- One plate, used twice in a balancing robot: as the shelf for its battery and, turned half round, as the top cover that carries a load.
- Origin at the plate's centre, x along its length.
- Four M3 posts clamp it at (±54, ±25.5). The smallest is 5 mm across flats.
- The battery weighs 120 g and is 34 mm wide and 19 mm high. It lies on y = 0 from x = -41 to 33, held by two ties, 3.6 x 1.1 mm, at x = -26.5 and 13.
- Two flat leads, each of six 1.2 mm wires, climb past the left end side by side near x = -49.5, inside the posts. Their plugs measure 15.1 x 4.3 mm.
- As cover it takes 10 N at its middle, shocks included.
- Indoors, dry.
- Two per robot, 2,000 a year.

A 10 N load midway between posts 108 mm apart gives 270 N·mm. Across the tie slots the 3 mm plate has a section modulus of 80 mm³, so the stress is 3.4 MPa. Acrylic of that thickness is ample, and a laser cuts it complete.

The outline is 115 x 58 mm with 4 mm corners, which leaves 1.8 mm outside the 3.4 mm post holes at the long edges. The end slots are 6.5 x 28 mm; the left one passes a plug and both leads.

Four tie slots, 17 x 2.4 mm, lie at y = ±19.8. Their inner edges are 37.2 mm apart, so the ties come down close beside the 34 mm battery. Their length lets a tie shift along the pack, or hold a different load on the cover.

The plate also has a 9.5 x 15 mm window, an 8 x 3.4 mm slot and two 3.2 mm holes at x = ±23.

The part in OpenSCAD (millimetres):

```openscad
// Battery deck. Also the cover, turned half round.

$fn = 96;

M3_CLOSE = 3.2;
M3_CLEAR = 3.4;
DECK_L = 115;
DECK_W = 58;
DECK_T = 3;
DECK_R = 4;
POST_X = 54;
POST_Y = 25.5;
END_SLOT_X = 49.5;
END_SLOT_L = 28;
END_SLOT_W = 6.5;
SLOT_R = 2;
TIE_XS = [-26.5, 13];
TIE_SLOT_Y = 19.8;
TIE_SLOT_L = 17;
TIE_SLOT_W = 2.4;
WINDOW_AT = [36.5, -17];
WINDOW_L = 9.5;
WINDOW_W = 15;
WINDOW_R = 1;
JACK_SLOT_AT = [37, -2.5];
JACK_SLOT_L = 8;
JACK_SLOT_W = 3.4;
HOLDER_HOLE_X = 23;
SIDES = [1, -1];
CORNERS = [for (a = SIDES, b = SIDES) [a * POST_X, b * POST_Y]];

module rounded_rect(l, w, r) {
    offset(r = r)
        square([l - 2 * r, w - 2 * r], center = true);
}

module slot(l, w) {
    hull()
        for (s = SIDES)
            translate([s * (l - w) / 2, 0])
                circle(d = w);
}

// Outline, post holes and cable slots.
module deck_blank() {
    difference() {
        rounded_rect(DECK_L, DECK_W, DECK_R);
        for (p = CORNERS)
            translate(p)
                circle(d = M3_CLEAR);
        for (s = SIDES)
            translate([s * END_SLOT_X, 0])
                rounded_rect(END_SLOT_W, END_SLOT_L, SLOT_R);
    }
}

linear_extrude(height = DECK_T)
    difference() {
        deck_blank();
        for (x = TIE_XS, s = SIDES)
            translate([x, s * TIE_SLOT_Y])
                slot(TIE_SLOT_L, TIE_SLOT_W);
        translate(WINDOW_AT)
            rounded_rect(WINDOW_L, WINDOW_W, WINDOW_R);
        translate(JACK_SLOT_AT)
            slot(JACK_SLOT_L, JACK_SLOT_W);
        for (s = SIDES)
            translate([s * HOLDER_HOLE_X, 0])
                circle(d = M3_CLOSE);
    }
```
